The drone's nose has an eye-shaped opening on its right that should read as a fine dark grille. Nothing behind it needs light or air. Please design the insert.

Seen from the front, in mm from the centre plane and above the tips of the rear feet, with the drone level as it hovers, the opening's corners are (17.7, 46.2), (26, 46.2), (26, 39), (21.8, 38.7) and (17.7, 42.2), with 1.5 radii. Its face stands upright and sweeps back 5.3 over those 8.3 of width. The upper and lower shells meet across the opening at height 42.6. Either may be pocketed by up to 1.2 beyond its edge; behind the face there is 2.5 of depth. The insert goes in before the shells close, carries no load, and must not fall out or need glue. 60,000 a year.

Since neither light nor air has to pass, the grille can be a solid plate with a pattern in its face. That is easier to fill than a true mesh and keeps dust out. Black ABS, injection moulded, needs no paint.

The plate follows the opening with 0.05 mm of play all round. It measures 1.2 mm fore and aft, about 1.0 square to its swept face. Nineteen blind square pits, 0.8 mm wide at 1.4 pitch, make the pattern; the corner where the outline is cut off has none.

The shells part across the opening, so they can do the fastening. A tab 2 mm wide stands about 0.6 mm proud at the top and at the bottom, each in its own shell's pocket, and closing the shells traps both. The upper tab has small chamfers to lead it into the cover. The gate goes on the upper tab, where its mark is hidden. The cover's pocket leaves 0.5 mm more above that tab for the gate's stub, and so reaches 1.15 beyond the opening's edge. The lower pocket has only the 0.05 of play, too little for a stub.

The model, in CadQuery:

```python
"""Right nose mesh."""

import cadquery as cq

LEAD_IN = 0.3
EYE = [(17.7, 46.2), (26, 46.2), (26, 39), (21.8, 38.7), (17.7, 42.2)]  # seen from the front
MESH_LINE = ((17.7, -67.2), (26, -61.9))
MESH_THICK, MESH_PITCH = 1.2, 1.4


def mesh_y(x):
    (x0, y0), (x1, y1) = MESH_LINE
    return y0 + (x - x0) * (y1 - y0) / (x1 - x0)


def behind_mesh(front, back):
    """The slab between two planes parallel to the left nose mesh."""
    return (
        cq.Workplane("XY", origin=(0, 0, 30))
        .polyline([(10, mesh_y(10) + front), (35, mesh_y(35) + front), (35, mesh_y(35) + back), (10, mesh_y(10) + back)])
        .close()
        .extrude(25)
    )


def eye_prism(gap):
    return (
        cq.Workplane("XZ", origin=(0, -55, 0))
        .polyline(EYE[::-1])
        .close()
        .offset2D(-gap)
        .extrude(25)
        .edges("|Y")
        .fillet(1.5 - gap)
    )


def mesh_tabs():
    x0, x1, low, high = 22.4, 24.4, EYE[3][1] - 0.5, EYE[0][1] + 0.6
    tip = [(x1, high - LEAD_IN), (x1 - LEAD_IN, high), (x0 + LEAD_IN, high), (x0, high - LEAD_IN)]
    return cq.Workplane("XZ", origin=(0, -55, 0)).polyline([(x0, low), (x1, low), *tip]).close().extrude(25)


def make_nose_mesh_left():
    mesh = eye_prism(0.05).union(mesh_tabs()).intersect(behind_mesh(0, MESH_THICK))
    for i in range(5):
        x = 19.1 + i * MESH_PITCH
        pockets = (
            cq.Workplane("XZ", origin=(0, mesh_y(x) + 0.3, 0))
            .pushPoints([(x, 45.1 - k * MESH_PITCH) for k in range(4) if i - k > -3])
            .rect(0.8, 0.8)
            .extrude(10)
        )
        mesh = mesh.cut(pockets)
    return mesh


result = make_nose_mesh_left().mirror("YZ")
```
